When this toy robot walks, each leg swings ±12° about its hip, and a peg fixed in the leg, 11 mm ahead of the hip axis, passes the movement on to the arms and the other leg. Measured outward from the robot's middle, a rocker's fork holds the peg at 14.5 mm and leaves it room from 12.8 mm on, a pushrod's eye turns on it between 18.4 and 21 mm, and the plastic leg offers a blind seat with its mouth at 25.9 mm and room down to 43 mm; fork, eye and seat will be sized to your diameter. The hardest case is a child who holds the body and pushes both feet the same way, which puts 131 N across the peg at the fork, and we need 200,000 a year.

The peg is a short cantilever. From the fork to the mouth of the seat is 11.4 mm, so 131 N bends it with 1,490 N mm. At 3.5 mm diameter the section modulus is 4.2 mm³ and the stress 355 MPa. Unhardened heading steel would be at about its yield there, so I use 23MnB4 hardened to class 10.9, which yields near 940 MPa.

A plain pin needs no machining: it is cut and chamfered on a header. It is 28 mm long, with 15.4 mm in the leg and 12.6 mm outside. The buried end is knurled and pressed in until the seat's floor stops it, so it needs no head. The free end has the larger chamfer, 0.5 mm against 0.3, to find its way into eye and fork.

The part in FreeCAD (millimetres):

```python
"""Leg peg, along z from its free end, which lies 13.3 mm out from the robot's middle; z points outward.
The knurl on the buried end stands 0.1 mm over the pin and is drawn smooth."""

import FreeCAD as App
import Part
from FreeCAD import Vector

PEG = 3.5
PEG_L = 28


def pin_profile(d, length, lead=0.3, steps=()):
    """Half the section of a pin made on a header, along z from 0."""
    return ((0, 0), (d / 2 - lead, 0), (d / 2, lead), *steps, (d / 2, length - 0.3), (d / 2 - 0.3, length), (0, length))


def headed_pin(profile):
    points = [Vector(x, 0, z) for x, z in profile]
    face = Part.Face(Part.makePolygon(points + points[:1]))
    return face.revolve(Vector(0, 0, 0), Vector(0, 0, 1), 360)


PEG_PROFILE = pin_profile(PEG, PEG_L, 0.5)


def make_leg_peg():
    return headed_pin(PEG_PROFILE)


result = make_leg_peg()
Part.show(result)
```
